On the side of a pump cabinet, people must see the position of a valve handle through a round opening of 60 mm, yet reach the handle only with a tool. The part lies flat on the outside of the 2 mm steel cover, where a circle 120 across is free. It is held by two M4 x 8 screws under washers 12 across and 1 thick, in threads 42.5 above and below the opening's centre that start 1.1 under the cover's outer face and run 2.9 deep; the air is a clean room's, hands will knock it, and 1,000 are needed a year.

The part has to be clear, take knocks and come off with a screwdriver. Polycarbonate does this and does not crack easily round screw holes near an edge, as acrylic may.

A plain disc can be routed from sheet, with outline, holes and bevel cut on one machine, so no mould is needed.

- **Diameter 100:** it laps the 60 opening by 20 all round and leaves 5.25 of material outside each screw hole. The washers reach 48.5 from the centre and the disc's flat face 49.5, so they lie wholly on it. On a disc of 95 they would stand 1 over the edge, where a hand can catch them.
- **Thickness 3:** with the 1 mm washer, an M4 x 8 screw reaches 4 below the cover's face, which is just the end of the thread. A thicker sheet would lose engagement.
- **Holes 4.5, 85 apart:** the clearance lets the plastic grow without pulling on the screws.
- **Outer edge:** bevelled 0.5 on the side that hands touch.

CAD program (build123d, mm):

```python
"""Window."""

from build123d import *

UP = (Align.CENTER, Align.CENTER, Align.MIN)
DOWN = (Align.CENTER, Align.CENTER, Align.MAX)
SIDES = (-1, 1)
CLEAR = {3: 3.4, 4: 4.5, 5: 5.5, 6: 6.6, 8: 9}
WINDOW_D = 100  # its flat face carries the whole of the washers
WINDOW_T = 3
WINDOW_SCREWS = 85
WINDOW_EDGE = 0.5


def drill(d, depth, plane, places=((0, 0),)):
    """Holes that go into the face on that plane."""
    with Locations(plane), Locations(*places):
        Cylinder(d / 2, depth, align=DOWN, mode=Mode.SUBTRACT)


with BuildPart() as part:
    Cylinder(WINDOW_D / 2, WINDOW_T, align=UP)
    chamfer(part.edges().sort_by(Axis.Z)[-1], WINDOW_EDGE)
    drill(CLEAR[4], WINDOW_T, Plane.XY.offset(WINDOW_T), [(0, s * WINDOW_SCREWS / 2) for s in SIDES])

result = part.part
```
